A rod 900 mm between centres keeps a robot's levelling linkage parallel to its lower arm, pulling or pushing with up to 6 kN while both ends swing. Each end runs on an overhung 25 mm pin with two 25 × 47 × 15 taper bearings, back to back with their outer faces 33 apart, a 35 × 47 × 7 seal toward the pin's boss, which stands 2 mm from the eye, and on the far side a KM 5 lock nut, 38 across and 7 high, inside the eye under a cap with a 47 spigot and three M3 screws on a 55 circle. The yearly need is 300, for indoor cells with carton dust.

Six kN is little for a rod of this length, so buckling is the thing to check. A bar 28 deep and 22 wide sees about 10 MPa, and in ductile iron it buckles at some 45 kN or more across its thinner side. That is over seven times the load.

Sand casting gives bar and both eyes in one piece, without welds next to the bearing seats. Each eye is 50 wide: two bearings, the seal, the lock nut, a narrow shoulder between the outer rings, and 1.5 mm of room beside seal and nut. The shoulder is bored to 41, which keeps the bearings' cages free. About 14 mm of iron is left round the 47 mm seats.

The bar deepens toward each eye. Two 6.6 mm holes hold the casting down while both eyes are bored. They lie in the deeper part, so the plain bar stays the weakest section.

The model, in build123d:

```python
"""Side rod."""

import math
from collections import namedtuple
from functools import cache
from build123d import *

LOWER = 900
DRAFT, STOCK, LEAD_IN, PAD_CORNER = 1.5, 3, 0.5, 8
EDGE_BREAK = 0.5
CAST_BEVEL = 1.5
CUP_FIT = 0.05
PITCH = {3: 0.5, 4: 0.7, 5: 0.8, 6: 1, 8: 1.25, 10: 1.5, 12: 1.75, 16: 2, 20: 2.5, 24: 3}
TAP_DRILL = {3: 2.5, 4: 3.3, 5: 4.2, 6: 5, 8: 6.8, 10: 8.5, 12: 10.2, 16: 14, 20: 17.5, 24: 21}
CLEAR = {3: 3.4, 4: 4.5, 5: 5.5, 6: 6.6, 8: 9, 10: 11, 12: 13.5, 16: 17.5, 20: 22, 24: 25}
SUNK_HEAD = 2.24  # ISO 10642 countersink, times the thread
TOOLING = 6.6  # holes that hold a casting down on the machine


def polar(radius, angle):
    return radius * math.cos(math.radians(angle)), radius * math.sin(math.radians(angle))


def circle(diameter, count, start=0):
    return [polar(diameter / 2, start + 360 * k / count) for k in range(count)]


Taper = namedtuple("Taper", "name bore od width cone cup corner roller count angle lean apex reach grams")  # ISO 355
Seal = namedtuple("Seal", "shaft od width")  # ISO 6194
Nut = namedtuple("Nut", "name d pitch od height")  # ISO 2982
Pivot = namedtuple("Pivot", "bearing seal nut eye")  # eye: half the width of the link that holds the bearings
Cap = namedtuple("Cap", "d thick spigot screw screw_length pcd count")
B32005 = Taper("32005", 25, 47, 15, 15, 11.5, 0.6, 5.2, 19, 16, 14, -65.17, 74.43, (36, 74))
B32008 = Taper("32008", 40, 68, 19, 19, 14.5, 1, 6.6, 22, 13.86, 12.36, -114.3, 126.16, (89, 181))
LINK_PIVOT = Pivot(B32005, Seal(35, 47, 7), Nut("KM 5", 25, 1.5, 38, 7), 25)
ABUTMENTS, CAGE_ROOM = {B32005: 41, B32008: 61}, 4  # the bore of the shoulder behind an outer ring, and its depth: Da and Ca of these bearings
LINK_CAP = Cap(64, 6, 47, 3, 10, 55, 3)
LINK_EYE, LINK_BAR = 38, (28, 22)  # levelling rods
SLOPE, BOTH = math.tan(math.radians(DRAFT)), (-1, 1)
Cut = namedtuple("Cut", "kind name face points d depth lead mouth", defaults=[(LEAD_IN, 45), 0])


def side(x, y, z, out=None, turn=0):
    """The plane of a face that looks along Z, away from the rod's middle plane, Z = 0, unless out says otherwise."""
    return Plane((x, y, z), x_dir=(*polar(1, turn), 0), z_dir=(0, 0, out or math.copysign(1, z)))


def faced(name, face, d, high=8, points=((0, 0),)):
    """A round face, cleared of what stands up to high above it."""
    return Cut("face", name, face, points, d, high)


def bored(name, face, d, depth, points=((0, 0),)):
    return Cut("bore", name, face, points, d, depth)


def seat(name, face, d, depth, lead=(LEAD_IN, 45)):
    """A finished bore, IT7, with a lead-in."""
    return Cut("seat", name, face, [(0, 0)], d, depth, lead)


def drilled(name, face, points, d, depth):
    return Cut("drill", name, face, points, d, depth)


def tapped(name, face, points, d, depth):
    return Cut("tap", name, face, points, d, depth)


def eased(cut, d=0):
    """Holes whose rims, or those of their counterbores of diameter d, are broken by a countersink."""
    return cut._replace(mouth=(d or cut.d) + 2 * EDGE_BREAK)


def pilot_depth(cut):
    """Depth of the drilled hole under a thread or a reamed hole."""
    return cut.depth + (3 * PITCH[cut.d] if cut.kind == "tap" else 0.3)


def pilot_size(cut):
    return TAP_DRILL[cut.d] if cut.kind == "tap" else round(cut.d - 0.2, 1)


def point_length(d):
    return d / 2 / math.tan(math.radians(59))


def turned(*outline):
    """A solid of revolution about Z from (radius, z) corners; a third number rounds that corner."""
    with BuildPart() as body:
        revolve(Plane.XZ * shape(*outline), axis=Axis.Z)
    return body.part


def shape(*outline):
    """A sketch from (x, y) corners; a third number rounds that corner."""
    with BuildSketch() as sketch:
        points = [p[:2] for p in outline]
        Polygon(*points[::1 if sum(a[0] * b[1] - a[1] * b[0] for a, b in zip(points, points[1:] + points[:1])) > 0 else -1], align=None)
        for x, y, radius in (p for p in outline if len(p) > 2):
            fillet(sketch.vertices().sort_by_distance((x, y, 0))[0], radius)
    return sketch.sketch


def oblong(long, wide, corner):
    with BuildSketch() as sketch:
        RectangleRounded(long, wide, corner)
    return sketch.sketch


def cutter(cut):
    """The room that one machined feature leaves, hanging from its face."""
    if cut.kind == "plane":
        return slab(oblong(*cut.d, PAD_CORNER), 0, cut.depth, draft=0)
    if cut.kind == "groove":
        long, wide, corner, width = cut.d
        return slab(oblong(long + width, wide + width, corner + width / 2) - oblong(long - width, wide - width, corner - width / 2), -cut.depth, 0, draft=0)
    r, deep, over = cut.d / 2, -cut.depth, 0.5
    if cut.kind == "face":
        return turned((0, 0), (r, 0), (r, cut.depth), (0, cut.depth))
    if cut.kind == "bore":
        return turned((0, over), (r, over), (r, deep), (0, deep))
    if cut.kind == "seat":
        wide, angle = cut.lead
        return turned((0, 0), (r + wide, 0), (r, -wide / math.tan(math.radians(angle))), (r, deep), (0, deep))
    if cut.kind == "sink":
        hole, head = CLEAR[cut.d] / 2, SUNK_HEAD * r
        return turned((0, 1), (head + 1, 1), (hole, hole - head), (hole, deep), (0, deep - point_length(2 * hole)))
    mouth = [(0, 1.5), (cut.mouth / 2 + 1.5, 1.5), (r, r - cut.mouth / 2)] if cut.mouth else [(0, over), (r, over)]
    if cut.kind == "drill":
        return turned(*mouth, (r, deep), (0, deep - point_length(cut.d)))
    core, floor = pilot_size(cut) / 2, -pilot_depth(cut)
    return turned(*mouth, (r, deep), (core, deep), (core, floor), (0, floor - point_length(2 * core)))


def machine(cuts):
    """Takes the machined features off the part that is being built."""
    groups = [[cut] for cut in cuts if cut.kind == "plane"] + [[cut for cut in cuts if cut.kind in kinds]
                                                               for kinds in ("face", "bore", "seat", "drill groove sink", "ream tap")]
    for group in filter(None, groups):
        add([cut.face * Pos(x, y) * room for cut in group for room in [cutter(cut)] for x, y in cut.points], mode=Mode.SUBTRACT)


def barrel(x, y, r, z0, z1, edge=4, parting=0, bevels=(), turn=0):
    """A round boss along Z, r at its thinner end, drafted away from the parting. Its ends are rounded; those that are faced (-1, 1) have a bevel."""
    far, bevel = max(abs(z0 - parting), abs(z1 - parting)), STOCK + CAST_BEVEL
    wide = lambda z: r + (far - abs(z - parting)) * SLOPE
    ridge = [(wide(parting), parting)] if z0 < parting < z1 else []
    low, high = ([(wide(z - way * bevel), z - way * bevel), (wide(z) - bevel, z)][::way] if way in bevels else [(wide(z), z, edge)]
                 for z, way in ((z0, -1), (z1, 1)))
    return Pos(x, y) * Rot(0, 0, turn) * turned((0, z0), *low, *ridge, *high, (0, z1))


def slab(outline, z0, z1, edge=0, parting=0, draft=DRAFT):
    """A sketch drawn out from z0 to z1, drafted away from the parting, with the edges of both faces rounded."""
    with BuildPart() as body:
        start = min(max(parting, z0), z1)
        for z in (z0, z1):
            if z != start:
                extrude(Pos(0, 0, start) * outline, amount=abs(z - start), dir=(0, 0, z - start), taper=draft)
        if edge:
            fillet(body.edges().group_by(Axis.Z)[0] + body.edges().group_by(Axis.Z)[-1], edge)
    return body.part


def cored(x, y, d, half):
    """A cored hole along Z."""
    return Pos(x, y) * turned((0, -half), (d / 2, -half), (d / 2, half), (0, half))


def bearing_back(pivot):
    """From an eye's middle to the back of a bearing's inner ring."""
    return pivot.eye - pivot.seal.width - (3 if pivot is not LINK_PIVOT else 1.5)


def cap_holes(face, cap):
    return tapped("cap screws", face, circle(cap.pcd, cap.count, 90), cap.screw, cap.screw_length - cap.thick + 3)


def eye_cuts(name, pivot, x, y, z=0):
    """An eye with a bearing at each end, a seal at one and the lock nut and cap at the other, and a shoulder between the outer rings that leaves their cages free and a lip to draw them out by."""
    cuts, bearing = [], pivot.bearing
    for out in (1, -1):
        face, depth = side(x, y, z + out * pivot.eye, out), pivot.eye - bearing_back(pivot) + bearing.width
        cuts += [faced(f"{name} face", face, 2 * bearing.od + 10), seat(f"{name} bearing seat", face, bearing.od - CUP_FIT, depth)]
        if bearing in ABUTMENTS:
            cuts.append(bored(f"{name} shoulder", face.offset(-depth), ABUTMENTS[bearing], CAGE_ROOM))
    return cuts


def tooling(face, points, depth, d=TOOLING):
    return drilled("tooling holes", face, points, d, depth)


def eye_core(pivot, x, y, z=0):
    """The cored hole of an eye: straight, with stock on both bearing seats and on the shoulder between them."""
    r, neck = pivot.bearing.od / 2 - STOCK, pivot.bearing.od / 2 - 5
    return Pos(0, 0, z) * cored(x, y, 2 * min(r, neck), pivot.eye + 20)


@cache
def rod_casting(length, eye, bar, pivot):
    with BuildPart() as casting:
        deep, wide = bar[0] / 2, bar[1] / 2
        half = [(0, eye * 0.62), (eye * 2.2, deep, 200), (length - eye * 2.2, deep, 200), (length, eye * 0.62)]
        add(slab(shape(*half, *[(x, -y, *r) for x, y, *r in reversed(half)]), -wide, wide, 4))
        for x in (0, length):
            add(barrel(x, 0, eye, -pivot.eye - STOCK, pivot.eye + STOCK, bevels=BOTH))
            add(eye_core(pivot, x, 0), mode=Mode.SUBTRACT)
    return casting.part


def rod_cuts(length, eye, bar, pivot):
    caps = [cap_holes(side(x, 0, pivot.eye), LINK_CAP) for x in (0, length) if pivot is LINK_PIVOT]
    holes = eased(tooling(side(0, 0, bar[1] / 2), [(eye + 14, 0), (length - eye - 14, 0)], bar[1] + 1))
    return [*eye_cuts("first eye", pivot, 0, 0), *eye_cuts("second eye", pivot, length, 0), *caps, holes]


SIDE_ROD = (LOWER, LINK_EYE, LINK_BAR, LINK_PIVOT)


def rod(*sizes):
    with BuildPart() as link:
        add(rod_casting(*sizes))
        machine(rod_cuts(*sizes))
    return link.part


result = rod(*SIDE_ROD)
```
